The metal shell of a plug must be earthed to the jack's body on both sides, and the body in turn to a hinged rear cover whose joint has play. Measured from the middle of the jack's face, the plug's shell is about 11.68 wide. Grooves in the body's side walls, 6.4 from the middle and from 2.35 below to 0.65 above the axis, give room beside it from 0.8 back. There is a slit 0.2 mm deep for the part across the jack, 9.4 to 9.6 back, between the plug's stops and a plastic wall. The cover's inner sides stand 6.55 from the middle and begin 16.5 back; a clear path to them runs 2.6 to 4.3 below the axis, outside a board 11.8 wide. Plugs come and go for years; 1,000,000 a year.

Four contact points and a 0.2 mm slit suggest one piece of spring strip: 0.2 mm stainless 301, stamped and formed in a progressive die.

A cross bar lies in the slit, held there by the stops and the plastic wall, so it needs no fastening. From its ends two arms, 2.5 mm high, run forward in the grooves. They lean inward until their faces are about 11.45 mm apart, so an 11.68 mm plug spreads each by some 0.1 mm. The last 1.7 mm turns outward again, which gives the plug a lead-in and keeps the tips from catching it.

Two narrower fingers, 1.3 mm high, run rearward past the board's edges. They bend outward beyond the cover's inner sides, so they are sprung when the cover shuts and follow its play.

All bends have an inner radius of 0.8 mm, four times the thickness, to form hard strip without cracks.

CAD program (OpenSCAD, mm):

```openscad
// Shield spring. Origin: on the front of the cross bar, at the height of the jack's axis.

$fn = 96;

SPRING_T = 0.2;
SPRING_R = 0.8;
SHIELD_Z = [-2.1, 0.4];
SHIELD_RUNS = [[0.48, -95.5], [4.7, 13.5], [1.7, 0]];  // drawn free: the arms press on the plug, and their tips stand off the grooves' floors
SHIELD_BAR_X = 4.9;
SHIELD_BAR_Z = [-2.6, -1.25];
SHIELD_FOOT_X = [3.8, 5.1];
BOND_Z = [-4.1, -2.8];
BOND_RUNS = [[0.45, 90], [5.6, -25], [0.65, 70], [0.3, 0]];  // drawn free: two fingers press on the rear cover's inner sides

function polar(length, angle) = length * [cos(angle), sin(angle)];

// One side of a formed strip, as points from the run i onward.
function strip_side(at, angle, runs, side, radius, i = 0) =
    i == len(runs) ? [at] :
    let (
        bend = runs[i][1],
        end = at + polar(runs[i][0], angle),
        r = sign(bend) * radius - side,  // negative in a right-hand bend
        center = end + polar(r, angle + 90),
        steps = ceil(abs(bend) / 360 * $fn)
    )
    bend == 0
        ? concat([at], strip_side(end, angle, runs, side, radius, i + 1))
        : concat(
            [at],
            [for (k = [0 : steps - 1]) center - polar(r, angle + 90 + bend * k / steps)],
            strip_side(center - polar(r, angle + 90 + bend), angle + bend, runs, side, radius, i + 1)
        );

// Section of a formed strip, from its straights and bends.
module strip(start, heading, runs, thickness, radius) {
    sides = [for (side = [-thickness / 2, thickness / 2])
        strip_side(start + polar(side, heading + 90), heading, runs, side, radius + thickness / 2)];
    last = len(sides[1]) - 1;
    polygon(concat(sides[0], [for (i = [0 : last]) sides[1][last - i]]));
}

// cross bar with a foot at each end
module cross_bar() {
    foot_in = SHIELD_FOOT_X[0];
    foot_out = SHIELD_FOOT_X[1];
    translate([0, SPRING_T, 0])
        rotate([90, 0, 0])
            linear_extrude(height = SPRING_T)
                polygon([
                    [-foot_out, SHIELD_BAR_Z[1]],
                    [-foot_out, BOND_Z[0]],
                    [-foot_in, BOND_Z[0]],
                    [-foot_in, SHIELD_BAR_Z[0]],
                    [foot_in, SHIELD_BAR_Z[0]],
                    [foot_in, BOND_Z[0]],
                    [foot_out, BOND_Z[0]],
                    [foot_out, SHIELD_BAR_Z[1]]
                ]);
}

module arm(z, runs) {
    translate([0, 0, z[0]])
        linear_extrude(height = z[1] - z[0])
            strip([SHIELD_BAR_X, SPRING_T / 2], 0, runs, SPRING_T, SPRING_R);
}

union() {
    cross_bar();

    // two arms reach forward to the plug's shell, two fingers rearward across the seam
    for (m = [0, 1])
        mirror([m, 0, 0]) {
            arm(SHIELD_Z, SHIELD_RUNS);
            arm(BOND_Z, BOND_RUNS);
        }
}
```
